- Job: the cross member at the foot of a floor-standing packing machine. It ties the uprights, legs and feet together.
- Datum: the middle of the member, on its axis; x runs along it.
- On top: two uprights, 40 × 80 mm, centred at x = ±280 mm.
- In front: two legs, 80 × 80 mm, centred at x = ±260 mm.
- Behind: two short legs, 40 mm wide and 80 mm high, at x = ±280 mm.
- At the ends: solid foot lugs with 80 × 80 mm faces, at x = ±300 mm.
- An M5 earth stud is welded on top at x = 60 mm.
- A sheet panel lies on the front face and is held by one M6 screw at x = 0, 20 mm above the axis.
- Load: 1,650 N of machine weight, and up to 340 N·m of twist about the axis when someone pushes the control panel.
- Dry indoor hall. 60 a year.

The uprights, legs and lugs stay put for good, so this is a length of S235 square tube, sawn, drilled, welded in and powder coated with the frame. An 80 × 80 mm section gives the legs and lugs full faces to weld to, and 600 mm of length reaches from lug to lug. The lugs close the ends, so no caps are needed.

The wall is 4 mm. If the whole 340 N·m twisted the tube, the shear stress would be 340,000 / (2 × 76 × 76 × 4) = 7 MPa, so strength does not set it. The panel screw does more to decide it: 4 mm gives an M6 thread four turns, enough for a cover, without a nut inside a tube that nobody can reach. That hole, in the front wall only, is the single machined feature.

CAD program (CadQuery, mm):

```python
"""Base tube."""

import cadquery as cq

STAND_W, TUBE, TUBE_R = 600, 80, 8
THIN_WALL = 4  # of this tube
BASE_Z = 103
DECK = BASE_Z + TUBE
PANEL_LOW = 163

bore = (
    cq.Workplane("XY")
    .box(STAND_W, TUBE - 2 * THIN_WALL, TUBE - 2 * THIN_WALL)
    .edges("|X")
    .fillet(TUBE_R - THIN_WALL)
)
panel_hole = (
    cq.Workplane("XZ", origin=(0, -TUBE / 2, PANEL_LOW - DECK + TUBE / 2))
    .circle(6 / 2)
    .extrude(-THIN_WALL)
)

tube = (
    cq.Workplane("XY")
    .box(STAND_W, TUBE, TUBE)
    .edges("|X")
    .fillet(TUBE_R)
    .cut(bore)
    .cut(panel_hole)
)

result = tube
```
